A chain hoist needs something that peels the slack chain out of its sheave, so that no link is carried round and jams. The sheave, 74 mm in diameter, turns midway between two side plates that are 5 mm thick and 42 mm apart and may be pierced. Round its middle runs a groove for the upright links, 9.5 mm wide, with its bottom at 33.5 mm diameter.

The part stands on a ray from the sheave's axis between the two strands of chain. On the same ray, 72.6 mm out, is the centre of a 12 mm stay bolt. It takes knocks from unloaded chain of 8 mm wire, in dust and damp. The yearly need is 20,000.

A flat blank does the whole job: 5 mm S355, stamped, tumbled and zinc plated, with no bend and no screw. A tab on each side, 10 mm wide, reaches 4.5 mm into a slot in its plate, so the part is trapped once the frame is closed. The body between the tabs is 41.6 mm wide for the 42 mm gap.

An 8 mm tongue points into the sheave's groove and has 0.75 mm on each side. Its rounded tip ends 1.5 mm from the groove's bottom, close enough to get under the round end of an upright link. The slots are 12 mm long, so the part can shift 1 mm either way, and the tip still clears the groove by 0.5 mm. The shoulders beside the tongue stand 2 mm off the sheave's rim, or 1 mm at the worst.

The part in FreeCAD (millimetres):

```python
"""Stripper. The origin is midway between the side plates, 46 mm out from the sheave's axis; the tongue points along +y, toward that axis."""

import FreeCAD as App
import Part
from FreeCAD import Vector

GAP = 42
STRIPPER_AT = 46
STRIPPER_TAB = 10
STRIPPER_T = 5
SHEAVE_GROOVE = (33.5, 9.5, 56, 16)


def mirrored(side, *middle):
    """The corners of a symmetric outline from those of its right side."""
    return [*side, *middle, *[(-x, y, r) for x, y, r in reversed(side)]]


def blanked(corners, t):
    points = [Vector(x, y, 0) for x, y, r in corners]
    part = Part.Face(Part.makePolygon(points + points[:1])).extrude(Vector(0, 0, t))
    for x, y, r in corners:
        if r:
            middle = Vector(x, y, t / 2)
            edge = min(part.Edges, key=lambda e: e.CenterOfMass.distanceToPoint(middle))
            part = part.makeFillet(r, [edge])
    return part


STRIPPER = mirrored([(GAP / 2 - 0.2, -11, 2.5), (GAP / 2 - 0.2, -STRIPPER_TAB / 2, 0), (GAP / 2 + 4.5, -STRIPPER_TAB / 2, 2),
                     (GAP / 2 + 4.5, STRIPPER_TAB / 2, 2), (GAP / 2 - 0.2, STRIPPER_TAB / 2, 0), (GAP / 2 - 0.2, 7, 1.5),
                     (4, 7, 1), (4, STRIPPER_AT - SHEAVE_GROOVE[0] / 2 - 1.5, 3)])

result = blanked(STRIPPER, STRIPPER_T)
Part.show(result)
```
